Between the copper and the iron of a 460 V motor lies an insulating lining, one in each stator slot.

- The core is 40 mm long. Seen along it, and measured from the motor's axis, a slot has a round bottom of 3.7 mm radius centred at 42 mm. Its flanks close in to 2.57 mm either side of the middle at 33.2 mm. A mouth of 2.2 mm opens to the bore.
- Coils are pushed in through the mouth. A separate wedge then closes the slot and laps inside the lining.
- The end turns begin 3 mm beyond each face of the core.
- 176 wires of 0.475 mm must fit, so the lining may take only about a tenth of the slot's 77 mm².
- Varnish later fixes everything.
- 24 to a motor, 72,000 a year.

Wires go in from the bore, so the lining is a U that follows the flanks and the round bottom and stays open at the mouth. Its legs reach the tooth tips at 33.2 mm, which leaves a long overlap for the wedge.

Polyester film of 0.25 mm insulates without using up the slot: about 29 mm of developed length × 0.25 mm is 7 mm², a tenth of the room. The piece is a plain rectangle, cut with a steel-rule die and bent hot to the slot's shape.

It is 46 mm long in a 40 mm core. The 3 mm that stand out at each end keep the wires off the sharp edges of the end sheets, up to where the end turns begin.

The part in build123d (millimetres):

```python
"""Slot liner."""

from math import cos, radians, sin, tan
from build123d import *

CORE_H = 40
SLOTS = 24
SLOT_IN = 33.2
SLOT_END = 42  # centre of the slot's round bottom
SLOT_R = 3.7
LINER_T = 0.25
LINER_CUFF = 3


def slot_room(inset=0, start=SLOT_IN):
    """One stator slot on the x axis; the teeth beside it have parallel flanks."""
    r, lean = SLOT_R - inset, radians(180 / SLOTS)
    x, y = SLOT_END - r * sin(lean), r * cos(lean)
    w = y - (x - start) * tan(lean)
    with BuildSketch() as s:
        with BuildLine():
            Polyline((x, y), (start, w), (start, -w), (x, -y))
            ThreePointArc((x, y), (SLOT_END + r, 0), (x, -y))
        make_face()
    return s.sketch


with BuildPart() as p:
    with BuildSketch(Plane.XY.offset(-LINER_CUFF)):
        add(slot_room())
        add(slot_room(LINER_T), mode=Mode.SUBTRACT)
    extrude(amount=CORE_H + 2 * LINER_CUFF)

result = p.part
```
